Sliding member of a caravan window's telescopic stay. Distances are from its upper pivot, along the rod.

- The pivot is a 3 × 16 mm grooved pin, tight in the rod, its ends turning in a wall bracket. The bracket's cheeks are 9 mm apart, and its arm passes 6.2 mm above the pivot. The rod swings 75 degrees there.
- It slides in an 8.8 mm bore and is clamped anywhere along its travel by a saddle of 4.25 mm radius, with about 1,000 N.
- At 124 mm its lower end carries a plug 22 mm long, held by an M4 × 30 socket screw. The plug ends the travel.
- Pull at the end of travel: 335 N.
- Rain when the window is open, and no rust marks on the trim.
- 10,000 a year.

Bore and saddle ask for 8.5 mm, and the clamp for something it can't crush, so the rod is solid. Bar in 6063-T6, sawn, drilled and tapped in a jig, then anodised, needs no tooling but the jig and doesn't rust.

The upper end stands 4 mm past the pivot. As the rod swings, its corner sweeps √(4² + 4.25²) = 5.8 mm, just under the bracket's arm at 6.2 mm. The 2.5 mm left beyond the 3 mm hole is enough: 335 N shears it at 335 / (2 × 2.5 × 8.5) = 8 MPa.

That makes the rod 128 mm long. Its lower end is tapped M4 for 10 mm, in a hole drilled 14 mm deep. The screw enters by 30 − 22 = 8 mm, two diameters, so it clamps the plug before it runs out of thread.

The model, in CadQuery:

```python
"""Stay rod, upright: its lower end is z = 0, its upper pivot z = 124.

TOP_PIVOT, KNOB_Z, TUBE_TOP and ROD_LOW are heights above the lower edge of the window's pane, when shut.
"""

import cadquery as cq

TOP_PIVOT = 335
STROKE = 100
ROD_D = 8.5
PIN_D = 3
COLLAR_DOWN = 21
COLLAR_SEAT = 14
KNOB_Z = 318
ROD_OVER = 4
PLUG_SCREW_D = 4
THREAD_L = 10
TAP_DRILL = 3.3
TAP_DRILL_L = 14
TUBE_TOP = KNOB_Z - COLLAR_DOWN + COLLAR_SEAT
ROD_LOW = TUBE_TOP - STROKE
ROD_L = TOP_PIVOT + ROD_OVER - ROD_LOW

pin_hole = (
    cq.Workplane("YZ", origin=(0, 0, ROD_L - ROD_OVER))
    .circle(PIN_D / 2)
    .extrude(ROD_D, both=True)
)

tapped_hole = (
    cq.Workplane("XZ")
    .polyline([
        (0, 0),
        (PLUG_SCREW_D / 2, 0),
        (PLUG_SCREW_D / 2, THREAD_L),
        (TAP_DRILL / 2, THREAD_L),
        (TAP_DRILL / 2, TAP_DRILL_L),
        (0, TAP_DRILL_L + 0.3 * TAP_DRILL),
    ])
    .close()
    .revolve(360, (0, 0, 0), (0, 1, 0))
)

rod = (
    cq.Workplane("XY")
    .circle(ROD_D / 2)
    .extrude(ROD_L)
    .cut(pin_hole)
    .cut(tapped_hole)
)

result = rod
```
